Each eye of a humanoid robot's head is a wide-angle camera at the bottom of an upright oval recess. Design the cover that closes the recess in front of the lens; 20 are needed a year.

- The recess is 22 mm wide and 36 mm high, with fully rounded ends. Its flat floor lies 8 mm behind the foremost part of the printed nylon face.
- The camera sits in a 16.3 mm hole in the middle of that floor. Its lens ends 0.5 mm below the floor.
- The cover should read as a dark eye with an even gap round it, and stay below the face's surface, where it won't be scraped.
- It is fitted from the front, with no visible fasteners.

A plain pane glued to the recess floor does the job. It is an upright oval, 19 by 33 mm, which leaves an even 1.5 mm gap to the wall and room to place it by hand.

The width is set from both sides. A wider pane would close the gap; a narrower one would lose its seat beside the 16.3 mm camera hole, where only 1.35 mm of land remains. The glue therefore goes mainly above and below the hole, where the land is over 8 mm high.

I cut it by laser from 2 mm black-tinted acrylic. Its front then lies 6 mm behind the foremost part of the face, and the lens has 0.5 mm of air behind the pane. The sheet needs no forming, so its surfaces stay clear. The tint must be tried with the camera in ordinary room light.

CAD program (build123d, mm):

```python
"""Eye window."""

import math
from build123d import *

ADD = Mode.ADD
PLAN = Plane.XY


def polar(radius, degrees):
    return radius * math.cos(math.radians(degrees)), radius * math.sin(math.radians(degrees))


def joined(runs):
    """The face inside a round of (start, middle of an arc or None, end), with straight lines between them."""
    edges = []
    for (a, middle, b), (c, _, _) in zip(runs, runs[1:] + runs[:1]):
        if (b - a).length > 1e-6:
            edges.append(Edge.make_line(a, b) if middle is None else Edge.make_three_point_arc(a, middle, b))
        if (c - b).length > 1e-6:
            edges.append(Edge.make_line(b, c))
    return Face(Wire(edges))


def wrap(*circles):
    """A sketch like a belt, anticlockwise round circles (u, v, radius); a negative radius is a hollow, 0 a corner."""
    ways = []
    for (u, v, r), (p, q, s) in zip(circles, circles[1:] + circles[:1]):
        ways.append(math.degrees(math.atan2(q - v, p - u) - math.acos((r - s) / math.hypot(p - u, q - v))))
    runs = []
    for k, (u, v, r) in enumerate(circles):
        sweep = (ways[k] - ways[k - 1]) % 360 if r > 0 else -((ways[k - 1] - ways[k]) % 360)
        runs.append(tuple(Vector(u, v) + Vector(*polar(r, ways[k - 1] + sweep * share)) for share in (0, 0.5, 1)))
    return joined(runs)


def prism(sketch, plane, start, end, mode=ADD):
    """Extrudes one sketch or several between two heights above a plane."""
    plane = plane if isinstance(plane, Plane) else Plane(plane)
    faces = [plane.offset(start) * face for face in (sketch if isinstance(sketch, list) else [sketch])]
    return extrude(faces, amount=end - start, dir=plane.z_dir, mode=mode)


EYE = (19, 33)
WINDOW = (72, 25, 2)


def oval(x, z, more=0):
    rise = (EYE[1] - EYE[0]) / 2
    return wrap((x, z - rise, EYE[0] / 2 + more), (x, z + rise, EYE[0] / 2 + more))


with BuildPart() as part:
    prism(oval(0, 0), PLAN, 0, WINDOW[2])

result = part.part
```
